- Purpose: stop a cabinet door at 110 degrees, and leave it free to swing below that.
- Datum: the cabinet's front left corner at the floor; x right, y back, mm.
- The door turns about x = 374.5, y = -11.5.
- One shoulder screw is on the door, at (170, -3) when shut. The other is fixed at (170, 60). Their distance grows from 63 mm shut to 376.9 mm at 110 degrees.
- Both shoulders are 5 mm in diameter and 4 mm long, and stand on flat seats at z = 74.
- With the door shut, anything reaching far back must pass a duct wall at y = 267, through a slot from x = 107 to 197 and z = 63 to 85.
- Leaning on the open door with 100 N, 374 mm from its hinge and with the stay 94 mm from it, pulls with 100 x 374 / 94 = 398 N.
- Clean room; 150 a year.

The distance between the screws grows by 314 mm, so a plain link can't join them. A flat bar with one hole and one long slot can, and the slot's far end is the stop.

It is 3 mm DC01, laser-cut and left flat. It slides on its screws at every opening, where paint would rub off as flakes, so it is zinc plated.

The slot runs from 52 to 379.4 mm from the hole's centre. Its far end meets the 5 mm shoulder at exactly 110 degrees. At the near end 8.5 mm stays free, so the stay never keeps the door from shutting.

Hole and slot are 5.5 mm wide for easy running, and 3 mm of thickness on a 4 mm shoulder leaves 1 mm of play. The bar is 22 mm wide. Beside the slot 2 x 8.25 x 3 = 49.5 mm² remains, so 398 N gives only 8 N/mm². The bar passes the duct's slot lying flat.

The part in OpenSCAD (millimetres):

```openscad
// Door stay. The far end of its slot stops the open door.
// Its origin is the hole's centre on the underside, with x along the bar to the cabinet's screw and z up.
// PIVOT, STAY_LUG and STAY_POST are in the cabinet's x and y.

$fn = 96;
eps = 0.01;

T = 2;
WIDTH = 381;
FRONT_CHANNEL_Y = 60;
OPEN = 110;
STAND_OFF = 18;  // from the door's outer face to the cabinet's front
PIVOT_IN = 6.5;
PIVOT = [WIDTH - PIVOT_IN, PIVOT_IN - STAND_OFF];
STAY_X = 170;
STAY_IN = 13;
STAY_W = 22;
STAY_T = 3;
STAY_SLOT = 5.5;
SHOULDER = [5, 4];

STAY_LUG = [STAY_X, T - STAND_OFF + STAY_IN];
STAY_POST = [STAY_X, FRONT_CHANNEL_Y];

// A point on the door, with the door open by angle.
function swing(angle, point) =
    let (d = point - PIVOT)
    PIVOT + [d.x * cos(angle) - d.y * sin(angle),
             d.x * sin(angle) + d.y * cos(angle)];

// From the stay's screw on the door to its screw in the cabinet.
function stay_span(angle) = norm(STAY_POST - swing(angle, STAY_LUG));

near = stay_span(0) - STAY_W / 2;
far = stay_span(OPEN) + SHOULDER[0] / 2;

// Slot along x, with its end arcs centred at x1 and x2.
module slot(x1, x2, width) {
    hull()
        for (x = [x1, x2])
            translate([x, 0])
                circle(d = width);
}

difference() {
    linear_extrude(height = STAY_T)
        slot(0, far, STAY_W);

    translate([0, 0, -eps])
        linear_extrude(height = STAY_T + 2 * eps) {
            circle(d = STAY_SLOT);
            slot(near + STAY_SLOT / 2, far - STAY_SLOT / 2, STAY_SLOT);
        }
}
```
